- Steps the motor's speed down 5.2 times in a small servo, and drives the next gear.
- Turns freely on a fixed 1.5 mm steel pin, which is put in after the gear, from above; the pin's ends are chamfered 0.15 mm. Before that, the gear is let down 0.35 mm to one side, clear of a fixed roof over the brass pinion, and slid into mesh. Datum: the fixed face it rests on, z = 0.
- Input: brass pinion, 9 teeth, module 0.3, 20 deg, shifted +0.3 module, z -0.2 to 1.6, axis 8.4 mm away.
- Output: acetal wheel, 46 teeth, module 0.3, 20 deg, shifted -0.35 module, z 1.5 to 3.2, on that same second axis.
- Another gear turns independently on the pin from z 3.5 upward.
- 11.6 mN m at stall; about 2,600 rpm running.
- Greased, damp, up to 50 °C. Both meshes must stay free.
- 100,000 a year.

Both meshes share 8.4 mm centres at module 0.3, so each pair has 56 teeth. That gives a 47-tooth wheel and a 10-tooth pinion in one moulding, which keeps the two rings concentric.

Unfilled nylon runs against brass on one side and acetal on the other. It swells in damp air, so the wheel's teeth are thinned to leave 0.06 mm of backlash at the input.

The wheel is 1.2 mm thick, because its teeth carry under 2 N. That leaves 0.3 mm below the next wheel. The pinion takes 11.6 / 1.5 = 7.7 N and fills the rest of the 3.5 mm height, past both faces of its mate.

The bore is 1.53 mm, a running fit. Its chamfer is on the resting face, but the pin enters at the pinion's end, where the bore's edge is sharp. The pin's own chamfer has to lead it in: its tip is 1.5 - 2 x 0.15 = 1.2 mm across, so it finds the bore from up to (1.53 - 1.2) / 2 = 0.165 mm off centre. The gear is let down 0.35 mm aside, so one that is not slid home stops the pin. The 0.2 mm chamfer must move to the pinion's end, with `pin_bore(FIRST_H, 0)`: the pin then finds the bore from 0.165 + 0.2 = 0.365 mm. The chamfer ends at z 3.3, above the mating wheel, and leaves 1.23 - 0.965 = 0.265 mm of nylon inside the tooth roots. Three gates fill the wheel evenly and keep it round. They sit in 0.3 mm wells, so their pips stay clear of the resting face.

The part in build123d (millimetres):

```python
"""First gear."""

from collections import namedtuple
from math import acos, cos, degrees, pi, radians, sin, tan
from build123d import *

LEAD_IN = 0.3
PIN_CENTRES = 8.4
Stage = namedtuple("Stage", "module pinion wheel angle shift addendum thinning backlash centres")
STAGE_1 = Stage(0.3, 9, 47, 20, 0.3, 1, 0.075, 0.2, PIN_CENTRES)
STAGE_2 = Stage(0.3, 10, 46, 20, 0.35, 0.95, 0.05, 0.1, PIN_CENTRES)  # tooth roots at stall on 6 V: 35 MPa in the nylon pinion, 39 in the acetal wheel
PIN_LEAD_IN = 0.2
GEAR_BORE_D = 1.53
GATE_WELL_D, GATE_WELL_H = 1.5, 0.3  # a well round each pin gate keeps its pip below the face
FIRST_GATE_R = 3.2
FIRST_FACE = 1.2
FIRST_H = 3.5


def level(z):
    return Plane.XY.offset(z)


def polar(radius, angle):
    return radius * cos(radians(angle)), radius * sin(radians(angle))


def round_form(*corners):
    """A body of revolution about z through (diameter, z) corners, closed on the axis."""
    with BuildPart() as form:
        with BuildSketch(Plane.XZ):
            with BuildLine():
                Polyline((0, corners[0][1]), *[(d / 2, z) for d, z in corners], (0, corners[-1][1]), close=True)
            make_face()
        revolve(axis=Axis.Z)
    return form.part


def seat(d, mouth, floor, lead_in=LEAD_IN):
    """A round hole from its chamfered mouth to its floor, to be subtracted."""
    way = 1 if floor > mouth else -1
    return round_form((d + 2 * lead_in, mouth), (d, mouth + way * lead_in), (d, floor))


def involute(angle):
    return tan(angle) - angle


def gear_plan(stage, teeth, shift, addendum, thinning, tooth_at):
    """Involute spur teeth with round roots; one tooth points at the given angle."""
    alpha, pitch = radians(stage.angle), stage.module * teeth / 2
    base, tip, root = pitch * cos(alpha), pitch + stage.module * (addendum + shift), pitch - stage.module * (1.25 - shift)
    foot = root + 0.25 * stage.module
    start = max(base, foot)

    def half(r):
        return degrees((pi / 2 + 2 * shift * tan(alpha) - thinning) / teeth + involute(alpha) - involute(acos(min(base / r, 1))))

    flank, step = (start, (start + tip) / 2, tip), 360 / teeth
    with BuildLine() as tooth:
        for side in (-1, 1):
            ThreePointArc(*[polar(r, side * half(r)) for r in flank])
            if start > foot:
                Line(polar(foot, side * half(start)), polar(start, side * half(start)))
        Line(polar(tip, -half(tip)), polar(tip, half(tip)))
        ThreePointArc(polar(foot, half(start)), polar(root, step / 2), polar(foot, step - half(start)))
    with BuildSketch() as plan:
        make_face([edge.rotate(Axis.Z, tooth_at + k * step) for k in range(teeth) for edge in tooth.edges()])
    return plan.sketch


def pinion_plan(stage, toward):
    return gear_plan(stage, stage.pinion, stage.shift, stage.addendum, stage.thinning, toward)


def wheel_plan(stage, toward):
    """The wheel takes the shift that the centre distance leaves over."""
    alpha, teeth = radians(stage.angle), stage.pinion + stage.wheel
    working = acos(stage.module * teeth / 2 * cos(alpha) / stage.centres)
    both = teeth * (involute(working) - involute(alpha)) / (2 * tan(alpha))
    return gear_plan(stage, stage.wheel, both - stage.shift, 1, stage.backlash - stage.thinning, toward + 180 / stage.wheel)


def gate_wells(radius, face, way):
    """Three wells in a ring, sunk from the face at that height; to be subtracted."""
    with BuildPart() as wells:
        with PolarLocations(radius, 3):
            add(round_form((GATE_WELL_D, face), (GATE_WELL_D - GATE_WELL_H, face + way * GATE_WELL_H)))
    return wells.part


def pin_bore(z0, z1):
    """A gear's running bore, chamfered at its z0 end."""
    return seat(GEAR_BORE_D, z0, z1, PIN_LEAD_IN)


with BuildPart() as gear:
    extrude(wheel_plan(STAGE_1, 0), FIRST_FACE)
    extrude(level(FIRST_FACE) * pinion_plan(STAGE_2, 0), FIRST_H - FIRST_FACE)
    add(pin_bore(0, FIRST_H), mode=Mode.SUBTRACT)
    add(gate_wells(FIRST_GATE_R, 0, 1), mode=Mode.SUBTRACT)

result = gear.part
```
